A cabinet's two rear posts, 620 mm apart, need tying together at the bottom by a piece that also bears the rear of a cupboard floor and of an upright divider. With x from mid-length and heights from its top edge, each post brings a bolt for a 15 mm cam (reach 34 mm) 13 mm down and an 8 mm dowel 29 mm down, both 9 mm in front of the cabinet's back; the divider stands on top at x = 3.5 on an 8 mm dowel, also 9 mm in front of the back, with up to 250 N; the 18 mm floor, flush with the top edge, brings 75 N through 8 mm dowels at x = -242.75 and -72.75, 9 mm down. The floor and the cabinet's thin back leave 18.5 mm between them, the back is fixed at x = ±160, 20 mm down, and the room below ends 50 mm down; 2,000 a year.

Oak suits this piece, because it has to hold screws and bend little over 620 mm. It is a plain bar, 18 x 40 mm, crosscut square and bored. The 18 mm fills the space between floor and back, but for 0.5 mm of play.

The 40 mm height gives the bolt and the dowel 16 mm between centres in each end, with wood around both. The cam bores open to the rear, where the back hides them, and leave 4.5 mm in front.

The divider and floor together bend the middle with about 44,000 Nmm. The divider's dowel hole is 12 mm deep there, so I count only the 28 mm below it: 18 x 28² / 6 = 2,350 mm³, or 19 MPa. Oak breaks at around 90 MPa. The floor's dowels enter the front face in holes 12 mm deep, and two pilots in the rear face take the back's screws.

CAD program (FreeCAD, mm):

```python
"""Lower rear rail. Origin in the middle of the top edge."""

import FreeCAD as App
import Part
from FreeCAD import Vector

WIDTH = 700
BOARD = 18
OVERHANG = 20
STILE = 25  # width of the upright in front of the divider
REAR_POST = 20
REAR_RAIL = 40
OUTER = WIDTH / 2 - OVERHANG  # x of the posts' outer faces
WALL = OUTER - REAR_POST  # x of the side frames' inner faces
DIVIDER_X = (STILE - BOARD) / 2  # the divider is flush with that upright on the +x side
DIVIDER_L = DIVIDER_X - BOARD / 2  # x of its face in the cupboard
FLOOR_X = (DIVIDER_L - WALL) / 2
DOWEL_FACE, DOWEL_EDGE = (8, 12), (8, 20)
CAM_REACH = 34
CAM_BORE = (15, 13.5)
BOLT_BORE = (8, CAM_REACH)
PILOT = (2.5, 14.5)
REAR_BOLT, REAR_DOWEL = 13, 29  # in the rail's ends, down from the top edge
FLOOR_DOWELS = (-85, 85)  # x from the middle of the floor
BACK_ON_RAIL = (-160, 160)
FORE = Vector(0, -1, 0)
AFT = Vector(0, 1, 0)
UP = Vector(0, 0, 1)
SIDES = (-1, 1)


def bore(body, points, facing, hole):
    """Bore holes of (diameter, depth) into a face, given the direction out of it."""
    diameter, depth = hole
    for p in points:
        body = body.cut(Part.makeCylinder(diameter / 2, depth, p, facing * -1))
    return body


rail = Part.makeBox(2 * WALL, BOARD, REAR_RAIL, Vector(-WALL, -BOARD / 2, -REAR_RAIL))
for s in SIDES:
    rail = bore(rail, [Vector(s * (WALL - CAM_REACH), BOARD / 2, -REAR_BOLT)], AFT, CAM_BORE)
    rail = bore(rail, [Vector(s * WALL, 0, -REAR_BOLT)], Vector(s, 0, 0), BOLT_BORE)
    rail = bore(rail, [Vector(s * WALL, 0, -REAR_DOWEL)], Vector(s, 0, 0), DOWEL_EDGE)
rail = bore(rail, [Vector(DIVIDER_X, 0, 0)], UP, DOWEL_FACE)
rail = bore(rail, [Vector(x, BOARD / 2, -REAR_RAIL / 2) for x in BACK_ON_RAIL], AFT, PILOT)
rail = bore(rail, [Vector(FLOOR_X + x, -BOARD / 2, -BOARD / 2) for x in FLOOR_DOWELS], FORE, DOWEL_FACE)

result = rail
Part.show(result)
```
